Floor of a classroom quadcopter's body; everything else fastens to it. Datum: body centre, x across, y to the tail, mm.
- Two cross beams below: M3 at (±34.5, ±77) and (±34.5, ±111). The outer four screws also enter pillars above, as do two at (±29.5, 0).
- Walls on top: outer faces at x ±34.2, ±40.2 for |y| 75 to 113, ends at y ±144.2.
- Battery box, 41 × 112, comes up through the floor at (0, −13); its screws, 2.9 thick, enter from below at (±25, −44) and (±25, 34). Its leads need 24 width to y 64 and 17 to y −78.
- Flight boards: M3, 30.5 square at (0, −97), with a 15.6 × 8.2 plug through the middle.
- Computer: M2.5, 49 × 58 at (0, 89). Camera below: M2 at x ±10.5, y 126.5 and 139; 16 wide ribbon at y 114.
- Load: 26 N at the middle, in a hard landing.
- 200 a year.

The floor is flat and full of holes, so I drill and rout it from 3.2 mm glass-epoxy laminate. The outline follows the walls 0.8 mm outside their faces.

The battery opening is the largest cut: 41.4 × 112.4 mm, which leaves 0.2 mm round the box. Beside it 14.3 mm of floor remains on each side, or 11.1 mm at a pillar hole. With 26 N at the middle and the nearest beam screws at 77 mm, the stress is 13 × 77 / (22.2 × 3.2² / 6) = 26 MPa, which is low for this laminate.

The beams cover the underside below the flight boards, so screw heads have no room there. Boards, camera and inner beam screws get threaded inserts pressed into plain holes, 4.2 mm for M3 and M2.5 and 3.7 mm for M2. Pillar and box screws pass through 3.2 mm holes with 0.3 mm lead-ins below. Three slots in the nose let air in.

CAD program (build123d, mm):

```python
"""Base plate."""

from build123d import *

ROTORS = {  # side, end, hand (1: anticlockwise from above), angle of the first blade
    "front left": (1, -1, -1, 76),
    "front right": (-1, -1, 1, 70),
    "rear right": (-1, 1, -1, 87),
    "rear left": (1, 1, 1, 63),
}
CORNERS = [(side, end) for side, end, _, _ in ROTORS.values()]
BASE_T = 3.2
M3_HOLE = 3.2
LEAD_IN = 0.3
BODY_END, WAIST, BULGE = 145, 35, 41  # half sizes
BULGE_RAMPS = (63, 75, 113, 123)
BODY_CORNER, RAMP_R = 11, 6
ROOT_PILLAR, MID_PILLAR, ARM_BOLT = (34.5, 111), (29.5, 0), (34.5, 77)
WALL = 2
BROACH = {2: (3.7, 4.8), 2.5: (4.2, 5.6), 3: (4.2, 5.6)}  # thread: shank and body
STACK_Y, STACK_PITCH = -97, 30.5  # the 30.5 mm flight stack square
XT60_W = 15.6
XT60_H = 8.2
KEY_PLAY = 1
BATTERY_L = 105
BATTERY_W = 34
BATTERY_Y = -13
BAY_W, BAY_L, BAY_PLAY, BAY_R = BATTERY_W + 3, BATTERY_L + 3, 0.2, 1  # inside; play in the base plate
BAY_BOSS_X = 25
BAY_BOSS_Y = (-44, 34)
LEAD_WELL, PIGTAIL_WELL = (24, 64), (17, -78)  # width and end of the floor's openings behind and before the bay
SBC_Y = 89
SBC_HOLES = (49, 58)
CAMERA_HOLES = (21, 12.5)
CAMERA_Y = 139
RIBBON_SLOT, RIBBON_SLOT_Y = (19, 3), 114
FLOOR_VENTS, FLOOR_VENT = (-134, -128, -122), (24, 3)


def quad(x, y):
    """A point and its mirror images in both centre planes."""
    return list(dict.fromkeys((side * x, end * y) for side, end in CORNERS))


def moved(points, y):
    return [(px, py + y) for px, py in points]


PILLARS = quad(*ROOT_PILLAR) + quad(*MID_PILLAR)
STACK_HOLES = quad(STACK_PITCH / 2, STACK_PITCH / 2)
STACK_SCREWS = moved(STACK_HOLES, STACK_Y)
ARM_BOLTS = quad(*ARM_BOLT)
BAY_SCREWS = [(side * BAY_BOSS_X, y) for side in (1, -1) for y in BAY_BOSS_Y]
SBC_SCREWS = moved(quad(SBC_HOLES[0] / 2, SBC_HOLES[1] / 2), SBC_Y)
CAMERA_SCREWS = [(side * CAMERA_HOLES[0] / 2, CAMERA_Y - row) for side in (1, -1) for row in (0, CAMERA_HOLES[1])]


def body_outline(inset=0):
    """The outline that base plate, shells and lid share."""
    a, b, c, d = BULGE_RAMPS
    quarter = [(WAIST, a), (BULGE, b), (BULGE, c), (WAIST, d), (WAIST, BODY_END)]
    half = [(x, -y) for x, y in reversed(quarter)] + quarter
    with BuildSketch() as outline:
        Polygon(*half, *[(-x, -y) for x, y in half], align=None)
        fillet([v for v in outline.vertices() if abs(v.Y) < BODY_END - 1], RAMP_R)
        fillet([v for v in outline.vertices() if abs(v.Y) > BODY_END - 1], BODY_CORNER)
        if inset:
            offset(amount=-inset)
    return outline.sketch


def key_opening():
    """Lets the loop key's socket through."""
    with BuildSketch() as opening:
        RectangleRounded(XT60_W + 2 * KEY_PLAY, XT60_H + 2 * KEY_PLAY, 2)
    return opening.sketch


def lead_ins(part, z, holes, d):
    """The edges at which screws enter these holes."""
    return [edge for edge in part.edges().filter_by(GeomType.CIRCLE)
            if abs(edge.radius - d / 2) < 0.01 and any((edge.arc_center - Vector(x, y, z)).length < 0.01 for x, y in holes)]


with BuildPart() as plate:
    extrude(body_outline(), amount=BASE_T)
    with BuildSketch() as bay:
        with Locations((0, BATTERY_Y)):
            Rectangle(BAY_W + 2 * (WALL + BAY_PLAY), BAY_L + 2 * (WALL + BAY_PLAY))
        for width, end in (LEAD_WELL, PIGTAIL_WELL):
            with Locations((0, end / 2)):
                Rectangle(width, abs(end))
        fillet(bay.vertices(), BAY_R + WALL)
    extrude(amount=BASE_T, mode=Mode.SUBTRACT)
    with BuildSketch():
        with Locations(*PILLARS, *BAY_SCREWS):
            Circle(M3_HOLE / 2)
        for size, holes in ((3, ARM_BOLTS + STACK_SCREWS), (2.5, SBC_SCREWS), (2, CAMERA_SCREWS)):
            with Locations(*holes):
                Circle(BROACH[size][0] / 2)
        with Locations((0, STACK_Y)):
            add(key_opening())
        with Locations((0, RIBBON_SLOT_Y)):
            SlotOverall(*RIBBON_SLOT)
        with Locations(*[(0, y) for y in FLOOR_VENTS]):
            SlotOverall(*FLOOR_VENT)
    extrude(amount=BASE_T, mode=Mode.SUBTRACT)
    chamfer(lead_ins(plate, 0, PILLARS + BAY_SCREWS, M3_HOLE), LEAD_IN)

result = plate.part
```
